Two rails carry the battery tray of a heavy-lift drone, running fore and aft between two cross bars; 400 a year.

Measure from the rail's middle. The cross bars' faces are at ±171 mm. Each end takes a bonded plug with a 15 mm square head, 2 mm thick, that fills the gap to the bar, and a 12 mm square shank. An M4 screw enters each plug from the rail's outboard side, at ±151 mm. The tray lies on top and is bolted at ±108 mm with M4 bolts and nuts. Each bolt has a spacer round it, 8 mm across and 14 mm long, put in from below, so that the nut can be pulled tight.

The battery stands over the middle 190 mm of both rails and presses with up to 195 N in a hard landing. Mass counts. The parts are outdoors, near spray.

The load is small: 98 N on each rail, spread over its middle 190 mm, makes at most 6 N m. What matters is low mass and firm bolting.

I use square tube of aluminium 6061-T6, 15 mm outside to match the plugs' heads, with a 1.4 mm wall. The 12.2 mm inside leaves a glue line round the 12 mm shank. The stress is about 19 MPa at mid-length and 17 MPa where a tray bolt passes. The tube is sawn to 338 mm, so that the two 2 mm heads complete the length.

At ±108 mm the top wall has a 4.5 mm hole, while the bottom wall is opened to 8.2 mm for the spacer. The 14 mm spacer rests against the inside of the top wall and stands 0.4 mm proud below. The nut therefore presses on the spacer and can't crush the tube.

The plug screws need a 4.5 mm hole in the outboard wall only. Everything is drilled in one jig. The tube is then anodised black, because bare aluminium would pit in the spray beside the steel screws.

The model, in CadQuery:

```python
"""Tray rail."""

import math
import cadquery as cq

ARM_Z = 610
CLEAR = {3: 3.4, 4: 4.5, 5: 5.5, 6: 6.6}
LEG_ALONG = 172  # from the side arm along the brace
KNEE_Z = -118
HEEL_Y = 330
FOAM_D = 42
LEG_CLAMP_Z = -195
BAR_W = 15
BAR_WALL = 1.4
BAR_CORNER = 1
BAR_SCREW_IN = 20
BAR_PLUG_HEAD = 2
CRUSH_D = 8
TRAY_BOLT_Y = 108
BOTH = (1, -1)
SKID_Z = FOAM_D / 2 - ARM_Z
KNEE_Y = LEG_ALONG * math.cos(math.radians(30))
LEG_CLAMP_Y = KNEE_Y + (HEEL_Y - KNEE_Y) * (LEG_CLAMP_Z - KNEE_Z) / (SKID_Z - KNEE_Z)
TRAY_RAIL_L = 2 * LEG_CLAMP_Y - BAR_W


def plug_holes(length):
    return (
        cq.Workplane("XZ", origin=(0, BAR_W / 2, 0))
        .pushPoints([(s * (length / 2 - BAR_SCREW_IN), 0) for s in BOTH])
        .circle(CLEAR[4] / 2)
        .extrude(4)
    )


TRAY_BOLTS = [(s * TRAY_BOLT_Y, 0) for s in BOTH]
tray_crush_holes = (
    cq.Workplane("XY", origin=(0, 0, -BAR_W / 2))
    .pushPoints(TRAY_BOLTS)
    .circle((CRUSH_D + 0.2) / 2)
    .extrude(4)
)
tray_bolt_holes = (
    cq.Workplane("XY", origin=(0, 0, -BAR_W / 2))
    .pushPoints(TRAY_BOLTS)
    .circle(CLEAR[4] / 2)
    .extrude(BAR_W)
)
length = TRAY_RAIL_L
bar_length = length - 2 * BAR_PLUG_HEAD
bar_inside = BAR_W - 2 * BAR_WALL

result = (
    cq.Workplane("XY")
    .box(bar_length, BAR_W, BAR_W)
    .edges("|X")
    .fillet(BAR_CORNER)
    .cut(cq.Workplane("XY").box(bar_length, bar_inside, bar_inside))
    .cut(plug_holes(length))
    .cut(tray_bolt_holes)
    .cut(tray_crush_holes)
)
```
